- A small seat that takes the thrust of a thumb screw and keeps it off a cast iron rib.
- The screw's tip is hardened steel, crowned to a 10 mm radius. It presses with up to 180 N and slides while loaded.
- Datum: the axis of a blind hole in the rib, 8 mm in diameter and 9 mm deep. The tip's contact wanders along a line from 6.9 mm on one side to 7.4 mm on the other.
- The contact face must stand 3 mm proud of the rib.
- It must stay in place when the screw is taken away.
- Greasy surroundings with some grinding dust. 150 a year.

A crowned tip on a flat makes a tiny contact. At 180 N and 10 mm radius its own radius is about 0.23 mm, and the peak pressure is near 1,700 MPa. Bare cast iron would dent and the screw would then catch, so the face has to be hard. I turn the button from C45, induction harden the face and grind it.

The head is 20 mm across and 3 mm thick. With a 0.4 mm chamfer its flat reaches 9.6 mm from the axis, about 2 mm beyond the furthest contact.

The load only presses the button home, so retention can be light. The shank is 7.9 mm in the 8 mm hole, which leaves 0.05 mm all round for retaining compound. It is 8 mm long, so the head seats before the shank reaches the bottom.

The part in CadQuery (millimetres):

```python
"""Thrust button."""

import cadquery as cq

BUTTON_D = 20
BUTTON_T = 3
BUTTON_CHAMFER = 0.4
BUTTON_SHANK = (7.9, 8)

d, length = BUTTON_SHANK

shank = (
    cq.Workplane("YZ")
    .circle(d / 2)
    .extrude(-length)
    .faces("<X")
    .edges()
    .chamfer(BUTTON_CHAMFER)
)

result = (
    cq.Workplane("YZ")
    .circle(BUTTON_D / 2)
    .extrude(BUTTON_T)
    .faces(">X")
    .edges()
    .chamfer(BUTTON_CHAMFER)
    .union(shank)
)
```
